The levelling links of a palletizing robot swing on short pins, each of which stands out of one side of a 32 mm thick iron plate with a 35 mm bore, which has a 1 mm chamfer at its mouth. Measured from the plate's face, a lip seal for a 45 mm shaft runs between 4.5 and 12.5 mm, a double-row taper roller bearing 35 x 68 x 48 starts at 14 mm, its locknut, M35 x 1.5 and 8 mm thick, follows directly, and a closed cap leaves room to 74 mm. The link loads the bearing's middle with up to 12 kN in either direction, thousands of times a day, and a year's robots take 480 pins.

The pin is a cantilever, loaded 38 mm from the plate: 12 kN x 38 mm = 456 N m. Where it enters the bore it's 35 mm across, so the stress is 456,000 / 4,210 = 108 MPa, reversing. Heat-treated 42CrMo4, turned to this size, bears about 360 MPa reversing, a good reserve for a smooth bar. But a sharp corner between shank and collar would raise the stress there about threefold, to some 330 MPa, and leave next to none. That corner therefore has a radius of 0.8 mm, which clears the bore's chamfer: the factor is about 2.6 and the stress 280 MPa, so the pin bears 360 / 280 = 1.3 times its load.

A 45 mm collar serves twice, as the seal's running land and as the shoulder that bears on the plate. Beyond it come the bearing's seat, a thread relief and the M35 x 1.5 thread, which ends at 73 mm, inside the cap.

The shank is 30 mm long, 2 mm less than the plate. An M12 screw in its end can then draw the collar home through a washer on the plate's back.

Every surface is round, so the pin is turned from bar. The bearing's end is turned with the finished shank held in soft jaws, which keeps the two in line.

The part in FreeCAD (millimetres):

```python
"""Rod pin."""

import math
import FreeCAD as App
import Part
from FreeCAD import Vector

FIT = 0.04  # half of it is the clearance of the shank in its bore, and of the bearing on its seat
PITCH = {3: 0.5, 4: 0.7, 5: 0.8, 6: 1, 8: 1.25, 10: 1.5, 12: 1.75, 16: 2, 20: 2.5}
TAP_DRILL = {3: 2.5, 4: 3.3, 5: 4.2, 6: 5, 8: 6.8, 10: 8.5, 12: 10.2, 16: 14, 20: 17.5}
ROD_PIVOT = {"bore": 35, "width": 48, "start": 14, "seal": 45, "nut": 8, "pitch": 1.5}
PIN_SHANK = 30
PIN_FILLET = 0.8  # between shank and collar, the most stressed place; it clears the 1 mm chamfer of the bore


def half_section(profile):
    points = [Vector(r, 0, z) for r, z in profile]
    return Part.Face(Part.makePolygon(points + points[:1]))


def turned(profile):
    """A body of revolution about the Z axis, from (radius, height) points."""
    return half_section(profile).revolve(Vector(0, 0, 0), Vector(0, 0, 1), 360)


def tapped(m, thread):
    """Threads are drawn plain at their major diameter; the drill goes three pitches deeper."""
    r = TAP_DRILL[m] / 2
    depth = thread + math.ceil(3 * PITCH[m])
    return turned([(0, -4), (m / 2, -4), (m / 2, thread), (r, thread), (r, depth), (0, depth + 0.6 * r)])


def stub_profile(pivot):
    """From the seal's land to the end of the locknut's thread, which runs out in a relief."""
    start = pivot["start"]
    land, seat, end = pivot["seal"] / 2, (pivot["bore"] - FIT / 2) / 2, start + pivot["width"]
    root, tip = seat - 0.8 * pivot["pitch"], end + pivot["nut"] + 3
    return [(land, start - 1.5), (land - 1.5, start), (seat, start), (seat, end - 5), (root, end - 5), (root, end - 1), (seat, end - 1), (seat, tip - 2), (seat - 2, tip)]


SHANK_R = (ROD_PIVOT["bore"] - FIT / 2) / 2
ROD_PIN = [(0, -PIN_SHANK), (SHANK_R - 1, -PIN_SHANK), (SHANK_R, 1 - PIN_SHANK), (SHANK_R, 0), (ROD_PIVOT["seal"] / 2, 0), *stub_profile(ROD_PIVOT), (0, stub_profile(ROD_PIVOT)[-1][1])]


def make_rod_pin():
    hole = tapped(12, 26).translated(Vector(0, 0, -PIN_SHANK))
    pin = turned(ROD_PIN).cut(hole)
    corner = [
        e for e in pin.Edges
        if isinstance(e.Curve, Part.Circle)
        and abs(e.Curve.Center.z) < 0.1
        and abs(e.Curve.Radius - SHANK_R) < 0.01
        and e.BoundBox.ZLength < 0.1
    ]
    return pin.makeFillet(PIN_FILLET, corner)


result = make_rod_pin()
Part.show(result)
```
